Design the small gear that links the two reduction stages in a desk fan's sweep drive. It turns at 27 rpm on a fixed 3.98 mm steel pin. It carries a worm wheel with an 8 mm bore that reaches from 6 mm below the worm's axis to 3 mm above, and passes on 0.175 N m from it. It drives a 68-tooth gear of module 0.7 on a shaft 29.75 mm away, with teeth from 7 to 12 mm below that axis. At the pin's axis the case leaves room from 7.3 mm above to 19.3 mm below; both walls have 1.5 degrees of draft and close in toward the case's back. Grease lubricated; 30,000 a year.

Centre distance and module leave 85 teeth for the pair, so this gear has 17, about the fewest that can be cut at 20 degrees without undercut. The ratio is 4:1.

I turn and hob it in one piece from phosphor bronze, which also makes it its own bearing on the steel pin. The bore is 4.05 mm and runs the full 26.1 mm length, so the cluster can't rock. The two ends nearly reach the case's walls and hold it at its height with 0.3 mm of play: 0.5 mm at the pin's axis, less (4.02 + 4.5) x tan 1.5° = 0.22 mm, since the drafted walls meet the ends' rims first.

The teeth are 7 mm wide, 1 mm more than the mating gear on each side. Above them is an 8.04 mm shank, onto which the worm wheel is pressed until it rests on the teeth's top face. Below is a 9 mm foot. Both are smaller than the teeth's root, so the hob runs out freely. Tooth load is 0.175 / 0.00595 = 29 N.

The part in OpenSCAD (millimetres):

```openscad
// Pinion.

$fn = 96;

BRONZE_PRESS = 0.04;
MODULE = 0.7;
PINION_TEETH = 17;
BACKLASH = 0.08;
GEAR_FOOT = -19.1;
PINION_Z = [-13, -6];
PINION_TOP = 7;
SPINDLE_D = 4;
WHEEL_BORE = 8;

FLANK_STEPS = 16;
eps = 0.01;

// Point at u on the polynomial curve that passes p[i] at t[i].
function curve(p, t, u, i, j) =
    i == j ? p[i]
    : ((t[j] - u) * curve(p, t, u, i, j - 1) + (u - t[i]) * curve(p, t, u, i + 1, j))
        / (t[j] - t[i]);

// Involute teeth of 20 degrees, the first on +x.
module gear_face(teeth) {
    pitch = MODULE * teeth / 2;
    base = pitch * cos(20);
    root = pitch - 1.25 * MODULE;
    tip = pitch + MODULE;

    function involute(r) = let (a = acos(min(base / r, 1))) tan(a) * 180 / PI - a;
    function half(r) =
        (PI * MODULE / 2 - BACKLASH) / (2 * pitch) * 180 / PI + involute(pitch) - involute(r);

    flank = [
        for (r = [root, pitch - 0.4 * MODULE, pitch + 0.3 * MODULE, tip])
            r * [cos(half(r)), -sin(half(r))]
    ];

    // Chord lengths along the flank
    t1 = norm(flank[1] - flank[0]);
    t2 = t1 + norm(flank[2] - flank[1]);
    t3 = t2 + norm(flank[3] - flank[2]);

    rise = [
        for (i = [0 : FLANK_STEPS])
            curve(flank, [0, t1, t2, t3], t3 * i / FLANK_STEPS, 0, 3)
    ];
    fall = [for (i = [FLANK_STEPS : -1 : 0]) [rise[i].x, -rise[i].y]];
    tooth = concat(rise, fall);

    polygon([
        for (k = [0 : teeth - 1])
            let (c = cos(360 * k / teeth), s = sin(360 * k / teeth))
                for (p = tooth) [c * p.x - s * p.y, s * p.x + c * p.y]
    ]);
}

PINION_FOOT_D = 9;
PINION_BORE = SPINDLE_D + 0.05;

module foot() {
    translate([0, 0, GEAR_FOOT])
        cylinder(d = PINION_FOOT_D, h = PINION_Z[1] - GEAR_FOOT);
}

module hub() {
    translate([0, 0, PINION_Z[1] - eps])
        cylinder(d = WHEEL_BORE + BRONZE_PRESS, h = PINION_TOP - PINION_Z[1] + eps);
}

module pinion() {
    difference() {
        union() {
            translate([0, 0, PINION_Z[0]])
                linear_extrude(PINION_Z[1] - PINION_Z[0])
                    gear_face(PINION_TEETH);
            foot();
            hub();
        }
        translate([0, 0, GEAR_FOOT - eps])
            cylinder(d = PINION_BORE, h = PINION_TOP - GEAR_FOOT + 2 * eps);
    }
}

pinion();
```
